Two of these slide side by side in a gripper's slot, and each carries a finger. Datum: slot floor z 0, mid-plane y 0, pinion axis x 0, jaw fully open, in mm.

The slot reaches y -9.5 and z 16, over x ±32.5. Its rib spans z 4.5 to 11, tip at y -6.5, with a grease port at x 0, z 9. The jaw moves 13 toward +X. A key on the floor, 24 x 10.16 x 1.4, stops it at the shut end.

The rack, from x -16 to 19, lies against a wall at y -5.1 and a roof at z 6.7. A 2.5 mm fitted screw, head 3.1 x 2.2, holds it from above at x 15.5, y -3. A 10 x 4 x 2 magnet sits underneath at x 0, y -7.25.

The finger bolts to the -X end face at y 0, z 28.5: two M4, 14 apart, 7 mm sleeve seats, a 4 mm hole between. Stay within z 41.

Grip 109 N. Knocks: 325 N upward; 13, 8 and 13 N m about X, Y and Z. 6,000 a year.

Most of this jaw's envelope is air, and 6,000 a year pay for a tool, so it is metal injection moulded. 420 stainless hardens to about 44 HRC for the sliding faces. Only the faces that guide are ground; the groove's floor stays as moulded, 0.25 mm clear of the rib.

The foot is 52 mm long, so it stays fully in the slot over the whole stroke. The 12 mm square post stands over the mid-plane, which puts both fingers in line, and its underside passes 1.1 mm above the other jaw. That leaves a neck of 12 x 6 mm: 13 N m about X give 13,000 / 72 = 180 MPa.

The foot's thinnest wall is 1.15 mm, between rack channel and groove. At 8 N m the rib loads the foot's end with 6 x 8,000 / 52² = 17.8 N/mm, 2.3 mm outside the middle of this wall: 6 x 17.8 x 2.3 / 1.15² = 186 MPa. 13 N m about X may bend it more, which a test must show.

Windows in the post and cores in the foot take out weight and thick sections. A 14.5 mm pocket faces the grease port all along the stroke.

The model, in build123d:

```python
"""Jaw, drawn fully open. Here z = 0 lies 13.5 mm below the slot's floor, so the brief's heights are 13.5 less; x and y are the brief's."""

from build123d import *

LENGTH = 65
STROKE = 13
SLEEVE_D, SLEEVE_DEPTH = 7, 1.6  # H8 seat of a 7 mm centring sleeve
HEAD_H = 29.5
SLOT_W, SLOT_FLOOR = 19, 13.5
RIB_GAP = 13
RIB_FROM = 18
RIB_TO = 24.5
GREASE_Z = 22.5
GUIDE_PLAY = 0.03
FOOT_L = LENGTH - STROKE
FOOT_INNER, FOOT_OUTER = -GUIDE_PLAY / 6, GUIDE_PLAY / 3 - SLOT_W / 2
SOLE, GROOVE_FROM, GROOVE_TO = SLOT_FLOOR + GUIDE_PLAY / 2, RIB_FROM - GUIDE_PLAY / 2, RIB_TO + GUIDE_PLAY / 2
GROOVE_FLOOR = 0.25 - RIB_GAP / 2  # it stays as moulded, clear of the rib
FOOT_LEAD_IN = 0.4  # round the end that goes into the guide
POST, POST_TOP, POST_UNDER, POST_FILLET, POST_EDGE = 12, 54.5, 30.6, 1, 0.3
POST_X = (POST - LENGTH) / 2
FINGER_Z, FINGER_PITCH, FINGER_HOLE, FINGER_SINK = 42, 14, 4, 4.5
WINDOW_W, WINDOW_FROM, WINDOW_TO, WINDOW_DEPTH, WINDOW_R = 7.6, 32.8, 52.3, 3.2, 0.4
CHANNEL_W, CHANNEL_TOP = 5.1, 20.2
GREASE_SLOT, GREASE_SLOT_FLOOR = (14.5, 2), 4.9
CORES = [(-30.3, -27.2, 15.6, 22, 4), (-19, -4.7, 21.9, 27.3, 3.4), (-2.7, 11.5, 21.9, 27.3, 3.4)]  # x from, to; z from, to; depth
CORE_R = 0.5
POST_CORE, POST_CORE_AT, POST_CORE_FLOOR = (9.6, 2.4), (-25.6, 27), 2.2  # in the outer face under the post
MAGNET_NOTCH = (10.4, 2.3)
KEY_L = 24
CHANNEL_FROM = -KEY_L / 2 - STROKE  # this end meets the key when the jaw is shut; when it is open, a block on the rack meets the key's other end
RACK_SCREW_AT, RACK_SCREW_HEAD = (15.5, -3), (3.1, 2.2)
RACK_SCREW_FIT = 2.5
DOWN = (Align.CENTER, Align.CENTER, Align.MAX)
LOW_MIDDLE = (Align.CENTER, Align.MIN)


def turned(points):
    """A solid of revolution about Z from (diameter, z) corners."""
    with BuildPart() as solid:
        with BuildSketch(Plane.XZ):
            Polygon(*[(d / 2, z) for d, z in points], align=None)
        revolve(axis=Axis.Z)
    return solid.part


def countersunk(d, sink, depth, mouth=None):
    """A 90 degree countersink; near an edge its cone ends in a narrower, straight mouth."""
    rim = [(mouth, 0), (mouth, (mouth - sink) / 2)] if mouth else [(sink, 0)]
    return turned([(0, 0), *rim, (d, (d - sink) / 2), (d, -depth), (0, -depth)])


def jaw_hollows(stock=0):
    """What is moulded into the foot's inner face: the rack's channel and the cores."""
    channel = (CHANNEL_FROM, LENGTH / 2, 0, CHANNEL_TOP, CHANNEL_W - stock)
    with BuildPart() as hollows:
        for x0, x1, z0, z1, depth in (channel, *CORES):
            with BuildSketch(Plane.XZ.offset(depth)), Locations(((x0 + x1) / 2, z0)):
                RectangleRounded(x1 - x0, z1 - z0, CORE_R, align=LOW_MIDDLE)
            extrude(amount=-depth - 1)
    return hollows.part


def jaw_blank(stock=0):
    """The jaw without its holes; stock is left on the faces that are ground."""
    inner, outer, floor = FOOT_INNER + stock, FOOT_OUTER - stock, GROOVE_FLOOR
    sole, low, high = SOLE - stock, GROOVE_FROM + stock, GROOVE_TO - stock
    with BuildPart() as jaw:
        with BuildSketch(Plane.YZ.offset(-LENGTH / 2)):
            Polygon((inner, sole), (inner, HEAD_H), (outer, HEAD_H), (outer, high), (floor, high), (floor, low), (outer, low), (outer, sole), align=None)
        extrude(amount=FOOT_L)
        add(jaw_hollows(stock), mode=Mode.SUBTRACT)
        chamfer(jaw.faces().sort_by(Axis.X)[-1].edges().sort_by(Axis.Z)[:-1], FOOT_LEAD_IN + stock)
        with BuildSketch(Plane.YZ.offset(-LENGTH / 2)) as post:
            Polygon((-POST / 2 - 2 * POST_FILLET, HEAD_H - 1), (inner, HEAD_H - 1), (inner, POST_UNDER), (POST / 2, POST_UNDER), (POST / 2, POST_TOP), (-POST / 2, POST_TOP),
                    (-POST / 2, HEAD_H), (-POST / 2 - 2 * POST_FILLET, HEAD_H), align=None)
            fillet(post.vertices().sort_by_distance((-POST / 2, HEAD_H, 0))[0], POST_FILLET)
            fillet(post.vertices().sort_by_distance((inner, POST_UNDER, 0))[0], POST_FILLET / 2)
        extrude(amount=POST)
        chamfer(jaw.edges().group_by(Axis.Z)[-1], POST_EDGE)
        for side in (-1, 1):
            with BuildSketch(Plane.XZ.offset(side * POST / 2)), Locations((POST_X, WINDOW_FROM)):
                RectangleRounded(WINDOW_W, WINDOW_TO - WINDOW_FROM, WINDOW_R, align=LOW_MIDDLE)
            extrude(amount=-side * WINDOW_DEPTH, mode=Mode.SUBTRACT)
        with BuildSketch(Plane.XZ.offset(POST_CORE_FLOOR)), Locations(POST_CORE_AT):
            SlotOverall(*POST_CORE)
        extrude(amount=SLOT_W / 2, mode=Mode.SUBTRACT)
        # The magnet's notch flares, so that the steel leaves its field free
        with BuildSketch(Plane.XZ), Locations((0, sole)):
            Trapezoid(MAGNET_NOTCH[0] + 2 * (MAGNET_NOTCH[1] + stock), MAGNET_NOTCH[1] + stock, 45, align=LOW_MIDDLE)
        extrude(amount=SLOT_W, mode=Mode.SUBTRACT)
        # A grease pocket that faces the port all along the stroke
        with BuildSketch(Plane.XZ.offset(GREASE_SLOT_FLOOR)), Locations((-STROKE / 2, GREASE_Z)):
            SlotOverall(*GREASE_SLOT)
        extrude(amount=-floor - GREASE_SLOT_FLOOR, mode=Mode.SUBTRACT)
    return jaw.part


outer_face = Plane(origin=(-LENGTH / 2, 0, FINGER_Z), x_dir=(0, -1, 0), z_dir=(-1, 0, 0))
with BuildPart() as jaw:
    add(jaw_blank())
    with Locations(outer_face):
        Cylinder(FINGER_HOLE / 2, POST, align=DOWN, mode=Mode.SUBTRACT)
        with GridLocations(0, FINGER_PITCH, 1, 2):  # M4, with seats for centring sleeves
            Cylinder(SLEEVE_D / 2, SLEEVE_DEPTH, align=DOWN, mode=Mode.SUBTRACT)
            with Locations((0, 0, -SLEEVE_DEPTH)):
                add(countersunk(4, FINGER_SINK, POST), mode=Mode.SUBTRACT)
    with Locations((*RACK_SCREW_AT, HEAD_H)):
        CounterBoreHole(RACK_SCREW_FIT / 2, (RACK_SCREW_HEAD[0] + 0.1) / 2, RACK_SCREW_HEAD[1], HEAD_H - CHANNEL_TOP)

result = jaw.part
```
